A cable chain feeds the sliding inner tube of a robot's arm. This part carries the chain's end.

Origin: top edge of the tube's rear face, in the middle; x to the rear, y sideways, z up.
- The tube is aluminium, 150 mm wide (y ±75), with 8 mm walls.
- The chain's end plate lies against a face at y -135, on its -y side, with two M5 screws at x -25, z -225 and -255. The chain is 100 mm wide and leaves upwards.
- Between the two, a fixed wing of the outer stage stands at y -95 to -79, its rear edge at x -30. The tube slides 1,250 mm along it.
- Chain and lines weigh about 6 kg and are accelerated at 5 m/s².
- Behind the tube, keep within x 30.
- 30 a year.

The straight way from tube to chain is blocked by the wing, so the part goes round behind it. A strap 60 mm high lies on the tube's rear face, 30 mm behind the wing's edge, and runs sideways past it. There one bend turns it forward, and a leg 63 mm wide hangs down to the chain's end, 275 mm below the tube's top. Between leg and wing 35 mm stay free.

The leg starts 12 mm in front of the strap's plane. Only the upper 60 mm is therefore bent, and the blank stays a simple flat shape.

The load is small: 6 x (9.81 + 5) = 89 N at 115 mm from the nearest screws, or 3.4 MPa in the plain strap and 4.2 MPa across its screw holes. The 5 mm thickness is there for sideways stiffness and for M5 threads cut directly in the leg. Four M6 screws hold the strap on the tube.

Without holes, neither the tube nor the chain could be fastened to the part. The strap therefore has four of 6.6 mm at y ±45, z -22 and -48, and the tube's designer is asked for M6 threads right through the 8 mm wall behind them. Two M5 threads go right through the leg at x -25, z -225 and -255.

S235 sheet is laser-cut, bent once, tapped and painted.

The model, in FreeCAD:

```python
"""Chain hanger. It reaches round the wing of the outer stage, from the back of the inner tube to the end of the chain.

The origin here lies at y -135 of the brief's, on the face that takes the chain; x, z and all directions are the same."""

import math
import FreeCAD as App
import Part
from FreeCAD import Vector

GUIDE_25 = dict(top=40)
MID_Y = 375  # middle of the carriage, the twin beams and the arm
MIDDLE_X = -585
MIDDLE_D = 60
MIDDLE_BACK = MIDDLE_X + MIDDLE_D / 2
INNER_D = 90
INNER_W = 150
INNER_Z = 1935
INNER_L = 2340
INNER_FRONT = MIDDLE_BACK + GUIDE_25["top"]
HANGER_T, HANGER_H = 5, 60
TALL_X = -450
TALL_Y = 215
TALL_Z = 4000
X, Y, Z = Vector(1, 0, 0), Vector(0, 1, 0), Vector(0, 0, 1)


def folded(t, r, leg, reach):
    """The section of a bent sheet: its outer face runs from (leg, 0) through (t, 0) to (t, reach); r is the inside radius."""
    centre = Vector(-r, t + r, 0)
    middle = Vector(math.sqrt(0.5), -math.sqrt(0.5), 0)
    outer = Part.Arc(Vector(-r, 0, 0), centre + middle * (r + t), Vector(t, t + r, 0)).toShape()
    inner = Part.Arc(Vector(0, t + r, 0), centre + middle * r, Vector(-r, t, 0)).toShape()
    return Part.Face(Part.Wire([
        Part.LineSegment(Vector(leg, 0, 0), Vector(-r, 0, 0)).toShape(),
        outer,
        Part.LineSegment(Vector(t, t + r, 0), Vector(t, reach, 0)).toShape(),
        Part.LineSegment(Vector(t, reach, 0), Vector(0, reach, 0)).toShape(),
        Part.LineSegment(Vector(0, reach, 0), Vector(0, t + r, 0)).toShape(),
        inner,
        Part.LineSegment(Vector(-r, t, 0), Vector(leg, t, 0)).toShape(),
        Part.LineSegment(Vector(leg, t, 0), Vector(leg, 0, 0)).toShape(),
    ]))


# clearance holes and threads
HOLES = [(Vector(HANGER_T, y, z), -X, 6.6, HANGER_T) for y in (90, 180) for z in (-48, -22)]  # for M6 screws into the tube, at y -45 and 45 of the brief's
TAPS = [(Vector(-25, 0, z), Y, 5, HANGER_T) for z in (-255, -225)]  # M5 for the chain's end, drawn at full diameter: the blank gets holes of 4.2

INNER_TOP = INNER_Z + INNER_L

reach, leg, foot = MID_Y + INNER_W / 2 - 10 - TALL_Y - 25, TALL_X - 50 - INNER_FRONT - INNER_D, TALL_Z - INNER_TOP

sheet = folded(HANGER_T, HANGER_T, leg, reach).extrude(Z * HANGER_H)
sheet.translate(Vector(0, 0, -HANGER_H))

plate = Part.makeBox(-12 - leg, HANGER_T, -HANGER_H - foot, Vector(leg, 0, foot))
corners = [e for e in plate.Edges
           if abs(e.BoundBox.ZMax - foot) < 1e-3 and e.BoundBox.YLength > HANGER_T - 1e-3 and e.BoundBox.XLength < 1e-3]
plate = plate.makeFillet(6, corners)

tools = [Part.makeCylinder(d / 2, length, start, way) for start, way, d, length in HOLES + TAPS]
result = sheet.fuse(plate).removeSplitter().cut(Part.makeCompound(tools))
Part.show(result)
```
